Wanted: a replaceable bearing for the eyes at both ends of a grapple's cylinders, 1,500 a year. It sits in a 48 H7 bore through a 40 mm thick steel eye and runs on a hardened pin of 39.95 mm. Grease enters through the eye's wall at mid-width, and the fork's faces stand 1 mm clear of the eye on each side. The joint carries 90.5 kN while it swings slowly, through up to 57 degrees, in dust and rain.

Slow swinging under high load with daily grease suits phosphor bronze. The bush is as long as the eye is thick, 40 mm, and has a wall of 4 mm.

A groove, 6 mm wide and almost 1 mm deep, runs round the bore at mid-length. It spreads the grease all round the pin, whichever way the load points. That leaves 34 mm of bearing length: 90.5 kN / (40 x 34) = 67 MPa. A 5 mm hole joins the groove to the eye's grease way.

The outside is 48.08 mm, for a press fit in the 48 H7 seat, with 1 mm chamfers to lead it in. Pressing closes the bore a little, so I turn it to 40.15 mm, and about 0.13 mm of play should remain on the pin. Bronze tube saves boring out the core.

The part in CadQuery (millimetres):

```python
"""Eye bush."""

import cadquery as cq

PIN_D = 40
EYE_BUSH = 48
BUSH_TIGHT = 0.08
BUSH_WIDE = 0.15
GREASE_D = 5
EYE_T = 40


def make_sleeve(bore, outside, length, edge=0):
    sleeve = cq.Workplane("XY").circle(outside / 2).extrude(length)
    if edge:
        sleeve = sleeve.faces("<Z or >Z").edges().chamfer(edge)
    return sleeve.faces(">Z").workplane().hole(bore)


def groove(d, z, width):
    """The disc that cuts a groove into the bore, centred on z."""
    return cq.Workplane("XY", origin=(0, 0, z - width / 2)).circle(d / 2).extrude(width)


# Grease hole, through the +Y wall into the groove
grease_hole = cq.Workplane("XZ", origin=(0, 0, EYE_T / 2)).circle(GREASE_D / 2).extrude(-EYE_BUSH)

bush = (
    make_sleeve(PIN_D + BUSH_WIDE, EYE_BUSH + BUSH_TIGHT, EYE_T, 1)
    .cut(groove(PIN_D + 2, EYE_T / 2, 6))
    .cut(grease_hole)
)

result = bush
```
